A standing ring brings two air lines to a spinning chuck. Heights count from the spindle face, angles from the hose ports, counterclockwise seen from the chuck's front.
- Chuck: 135 mm across, turning at 2,300 rpm; the ring slides on over its front.
- Bearings: 146 mm outside, between 27 and 51; locked at 39 by seven M14x1.5 plugs with 5 mm points, equally spaced from 25.7°.
- G1/8 ports at 59 and 19, pointing up on the lathe.
- Front air seal at 59: groove 11 mm wide, floor 147 mm across.
- Rear cover: flange 165.6 x 3 mm, spigot 146.94 mm, stepped down in front to a 145.94 mm nose with an O-ring that must pass the rear port uncut; six M4x10 on a 155 mm circle from 15°.
- M6 grease nipples at 0° and 60°, height 39, not standing proud; M8 stay at 90°, height 21.
- Room: heights 5 to 80, radius 95.
- Coolant, 0.9 MPa, low weight. 1,000 a year.

Low weight and constant coolant lead to anodised 6061. Seats and grooves are turned in one chucking, so the seal runs true to the bearings; the radial holes are then cut on an indexer.

At 170 mm outside, the wall over the bearings is 12 mm. G1/8 threads get about 11 mm of length at the front port, and the plug threads stop short of the bearing seat, leaving it whole but for small holes. The plug pockets end 1 mm from the bore and the stay's hole 1.5 mm, so their floors are milled flat, as drawn: a drill's point would break through, and at the stay it would let out the rear port's air.

The front bore is 136 mm: it passes over the chuck and runs 0.5 mm clear. Behind the rear port's front edge the bore widens from 146.02 to 147 mm, so the cover's O-ring slides past the port loose and is squeezed only beyond it.

A gutter 4 mm wide and deep in the front mouth catches coolant, and three 3.5 mm holes drain it opposite the ports. A 1.5 mm hole releases surplus grease.

The part in FreeCAD (millimetres):

```python
"""Supply ring. z counts from the spindle face; the hose ports, where the brief's angles start, lie at PORT_ANGLE."""

import FreeCAD as App
import Part
from FreeCAD import Vector
from math import cos, radians, sin, tan

BODY_D = 135
TRACK_D = (BODY_D, 129.5)  # seal tracks, clamp and release; the bearings pass over the rear one without touching
EDGE = 0.5
RING_D, RING_H, RING_TOP, RING_CHAMFER, RING_REAR_CHAMFER = 170, 66, 73, 2.5, 1
RING_Z = RING_TOP - RING_H
RING_GAP = 0.5  # between the ring and all that turns in it
RING_ROW_Z, PORT_OFFSET, PORT_ANGLE = 39, 20, 234.5
PORT_Z = (RING_ROW_Z + PORT_OFFSET, RING_ROW_Z - PORT_OFFSET)  # clamp, release
PORT_THREAD = 9.728
PORT_SPOT_D = 17
PORT_SPOT = 0.6
NIPPLE_ANGLES, NIPPLE_WELL_D, NIPPLE_WELL = (PORT_ANGLE, PORT_ANGLE + 60), 19, 7
STAY_ANGLE, STAY_Z, STAY_MOUTH_D = PORT_ANGLE + 90, 21, 8.8  # tapped M8 for the stay that keeps the ring from turning
LOCKS = 7
LOCK_D = 14
LOCK_PITCH = 1.5
LOCK_ANGLES = [PORT_ANGLE + (k + 0.5) * 360 / LOCKS for k in range(LOCKS)]
DOG_D = 5
BEARING_D = 146
BEARING_W = 8
BEARING_OUTER_BORE = 141
BEARING_PLAY, COVER_SEAT_D = 0.02, 147  # H7 for the standing outer rings; the wider bore takes the cover's front O-ring past the port
SPACER_W = 8
GREASE_D = 3
SPACER_Z = RING_ROW_Z - SPACER_W / 2
BEARING_Z = (SPACER_Z + SPACER_W, SPACER_Z - BEARING_W)
SHOULDER_Z = BEARING_Z[0] + BEARING_W
SEAL_W = 11
SEAL_H = 5.5
SEAL_GAP = 0.5
GUTTER_Z = 68.5
GUTTER_W = 4
GUTTER_DEPTH = 4
DRAIN_ANGLE, DRAIN_SPREAD, GUTTER_DRAIN_D = PORT_ANGLE - 180, 6, 3.5
COVER_D = 166
COVER_T = 3
COVER_SCREW_R = 77.5
COVER_SCREW_ANGLE = PORT_ANGLE + 15
PITCH = {3: 0.5, 4: 0.7, 5: 0.8, 6: 1, 8: 1.25}
COVER_SCREW_L = 10
UP = Vector(0, 0, 1)
DOWN = Vector(0, 0, -1)


def polar(r, angle, z=0):
    return Vector(r * cos(radians(angle)), r * sin(radians(angle)), z)


def radial(r, angle, z):
    """A place on the ring's side, with its z pointing outward."""
    out = polar(1, angle)
    return App.Placement(polar(r, angle, z), App.Rotation(UP, out.cross(UP), out, "ZXY"))


def hole(place, d, depth):
    """A cylinder that goes down from a place."""
    tool = Part.makeCylinder(d / 2, depth, Vector(0, 0, 0), DOWN)
    tool.Placement = place
    return tool


def countersink(place, d):
    """A 90 degree cone that goes down from a place."""
    tool = Part.makeCone(d / 2, 0, d / 2, Vector(0, 0, 0), DOWN)
    tool.Placement = place
    return tool


def drilling(at, along, d, depth, tap=0, tap_depth=0):
    """The cylinders of a drilled hole and, if it is tapped, of its thread."""
    tools = [Part.makeCylinder(d / 2, depth, at, along)]
    if tap:
        tools.append(Part.makeCylinder(tap / 2, tap_depth, at, along))
    return tools


def tapped(at, along, size, length):
    """A blind tapped hole for a screw that reaches so far into it."""
    pitch = PITCH[size]
    return drilling(at, along, round(size - pitch, 1), length + 3.5 * pitch, size, length + 1.5 * pitch)


def outline(points):
    corners = [Vector(r, 0, z) for r, z in points]
    return Part.Face(Part.makePolygon(corners + corners[:1]))


def groove(r, floor, z0, z1):
    """Corners of a square groove in a turned face of radius r."""
    return [(r, z0), (floor, z0), (floor, z1), (r, z1)]


def ramp(step):
    """Length of a 30 degree lead-in over a step in radius."""
    return step / tan(radians(30))


COVER_SCREWS = [polar(COVER_SCREW_R, COVER_SCREW_ANGLE + 60 * k) for k in range(6)]
RING_R, SEAT_R, COVER_SEAT_R = RING_D / 2, (BEARING_D + BEARING_PLAY) / 2, COVER_SEAT_D / 2
LAND_R = [d / 2 + RING_GAP for d in TRACK_D]
SEAL_FLOOR_R = [d / 2 + SEAL_GAP + SEAL_H for d in TRACK_D]
RING_OUTSIDE = [(RING_R - RING_REAR_CHAMFER, RING_Z), (RING_R, RING_Z + RING_REAR_CHAMFER), (RING_R, RING_TOP - RING_CHAMFER), (RING_R - RING_CHAMFER, RING_TOP)]
RING_STEP_Z = PORT_Z[1] + PORT_THREAD / 2
RING_BORE = [
    (COVER_D / 2, RING_Z), (COVER_D / 2, RING_Z + COVER_T), (COVER_SEAT_R + EDGE, RING_Z + COVER_T), (COVER_SEAT_R, RING_Z + COVER_T + ramp(EDGE)),
    (COVER_SEAT_R, RING_STEP_Z), (SEAT_R, RING_STEP_Z + ramp(EDGE)), (SEAT_R, SHOULDER_Z),
    (BEARING_OUTER_BORE / 2, SHOULDER_Z), (BEARING_OUTER_BORE / 2, SHOULDER_Z + EDGE), (LAND_R[0], SHOULDER_Z + EDGE),
]
RING_GROOVE = groove(LAND_R[0], SEAL_FLOOR_R[0], PORT_Z[0] - SEAL_W / 2, PORT_Z[0] + SEAL_W / 2)
RING_GUTTER = groove(LAND_R[0], LAND_R[0] + GUTTER_DEPTH, GUTTER_Z - GUTTER_W / 2, GUTTER_Z + GUTTER_W / 2)
RING_WALL = RING_R - BEARING_D / 2
POCKET_DEPTH, POCKET_THREAD = RING_WALL - 1, RING_WALL - 3.3  # tapped pockets leave the bore whole
COVER_TAPS = [tapped(p + UP * (RING_Z + COVER_T), UP, 4, COVER_SCREW_L - COVER_T) for p in COVER_SCREWS]
PORT_STEPS = [(PORT_SPOT_D, PORT_SPOT), (PORT_THREAD, RING_WALL + 1)]
LOCK_STEPS = [(LOCK_D, POCKET_THREAD), (LOCK_D - LOCK_PITCH, POCKET_DEPTH), (DOG_D + 0.5, RING_WALL + 1)]
NIPPLE_STEPS = [(NIPPLE_WELL_D, NIPPLE_WELL), (6, RING_WALL + 1)]
STAY_TAP = drilling(polar(RING_R, STAY_ANGLE, STAY_Z), polar(-1, STAY_ANGLE), 6.8, 10, 8, 8)
RING_DRAINS = [drilling(polar(RING_R, a, GUTTER_Z), polar(-1, a), GUTTER_DRAIN_D, RING_R - LAND_R[0] - GUTTER_DEPTH + 1) for a in (DRAIN_ANGLE - DRAIN_SPREAD, DRAIN_ANGLE, DRAIN_ANGLE + DRAIN_SPREAD)]
GREASE_RELIEF = drilling(polar(RING_R, DRAIN_ANGLE + 180 / LOCKS, RING_ROW_Z), polar(-1, DRAIN_ANGLE + 180 / LOCKS), GREASE_D / 2, RING_WALL + 1)
LOCK_MOUTH_D, NIPPLE_MOUTH_D = LOCK_D + 1.4, NIPPLE_WELL_D + 0.8

profile = outline(RING_OUTSIDE + [*RING_BORE, *RING_GROOVE, *RING_GUTTER, (LAND_R[0], RING_TOP)][::-1])
ring = profile.revolve(Vector(0, 0, 0), UP, 360)

for d, depth in PORT_STEPS:
    ring = ring.cut([hole(radial(RING_R, PORT_ANGLE, z), d, depth) for z in PORT_Z])

for angles, steps, mouth in ((LOCK_ANGLES, LOCK_STEPS, LOCK_MOUTH_D), (NIPPLE_ANGLES, NIPPLE_STEPS, NIPPLE_MOUTH_D)):
    places = [radial(RING_R, a, RING_ROW_Z) for a in angles]
    for d, depth in steps:
        ring = ring.cut([hole(place, d, depth) for place in places])
    ring = ring.cut([countersink(place, mouth) for place in places])

ring = ring.cut(countersink(radial(RING_R, STAY_ANGLE, STAY_Z), STAY_MOUTH_D))

for tools in [*COVER_TAPS, STAY_TAP, *RING_DRAINS, GREASE_RELIEF]:
    for tool in tools:
        ring = ring.cut(tool)

result = ring.removeSplitter()
Part.show(result)
```
